This part carries the turning hub of a vacuum lifting head and joins it to the bracket that tilts. 100 a year. Positions are from the hub's axis, seen from behind, with the head upright.

- Hub housing: 105 mm body through the part, 152 mm flange on its front, four M8 screws on a 128 mm circle at 60°, 120°, 240° and 300°.
- Two 15 mm cheeks stand behind it, from 55 to 70 mm each side, from 170 mm below to 110 mm above. Welded.
- Latch: an M20 plunger passes through, 110 mm above. Its threaded holder, 36 mm across, is welded to the front.
- Brake: an M16 drag screw, threaded into this part, 128 mm to the right.
- Tilt sensor: two M5 screws, 44 mm apart, 95 mm below.
- Head and sheet: 3.9 kN, with 570 N m of tipping moment.
- The turning frame begins 27 mm ahead.

Hub, latch, brake and sensor must keep their places relative to one another, so one laser-cut plate carries them all. It is 15 mm S355, which also gives the M16 drag screw nearly one diameter of thread.

The main body is 160 mm wide: 10 mm past each cheek for the weld. It runs from 180 mm below the hub, again 10 mm past the cheeks, to 140 mm above, which leaves 19.5 mm over the plunger's hole. Only the drag screw lies outside this, so a tapered ear reaches out to 152 mm on that side alone.

The hub's bore is 105.3 mm. The tipping moment loads the upper and lower screw pairs with 570 / 0.111 = 5.1 kN each. Every screw is only 30 mm from the middle of its cheek. With 80 mm of plate working, that is 2.57 kN × 30 mm / 3,000 mm³ = 26 MPa.

The plunger's hole is 21 mm, a clearance, because its thread is in the holder.

The model, in build123d:

```python
"""Tilt plate, drawn as seen from the front: y is up, z runs forward from the rear face, and -x is the right as seen from behind."""

import math
from functools import cache
from build123d import *

THICK = 15
HORN_X = 80
SENSOR_DROP, SENSOR_HOLES = 95, 44
INDEX_R = 110
PLUNGER_D = 20
DRAG_R = 128
DRAG_D = 16
HUB_D = 105
TILT_PLATE_Z = (-180, 140)
HUB_PCD = 128
HUB_ANGLES = (60, 120, 240, 300)
SIDES = (-1, 1)


def outline(*corners, mode=Mode.ADD):
    """A polygon through corners (x, y), each rounded if it has a radius as its third number."""
    with BuildSketch() as sketch:
        Polygon(*[c[:2] for c in corners], align=None)
        for x, y, radius in [c for c in corners if len(c) == 3]:
            fillet(sketch.vertices().sort_by_distance((x, y, 0))[0], radius)
    add(sketch.sketch, mode=mode)


def holes(d, points):
    """Round holes in the sketch at hand."""
    with Locations(*points):
        Circle(d / 2, mode=Mode.SUBTRACT)


def polar(r, degrees, centre=(0, 0)):
    return centre[0] + r * math.cos(math.radians(degrees)), centre[1] + r * math.sin(math.radians(degrees))


HUB_HOLES = [polar(HUB_PCD / 2, a) for a in HUB_ANGLES]


@cache
def make_tilt_plate():  # about the hub
    (z0, z1), x = TILT_PLATE_Z, HORN_X
    with BuildPart() as part:
        with BuildSketch():
            outline((-x, z0, 10), (x, z0, 10), (x, z1, 25), (-x, z1, 25), (-x, 55, 20), (-DRAG_R - 24, 22, 15), (-DRAG_R - 24, -22, 15), (-x, -55, 20))
            holes(HUB_D + 0.3, [(0, 0)])
            holes(8, HUB_HOLES)
            holes(PLUNGER_D + 1, [(0, INDEX_R)])
            holes(DRAG_D, [(-DRAG_R, 0)])
            holes(5, [(s * SENSOR_HOLES / 2, -SENSOR_DROP) for s in SIDES])
        extrude(amount=THICK)
    return part.part


result = make_tilt_plate()
```
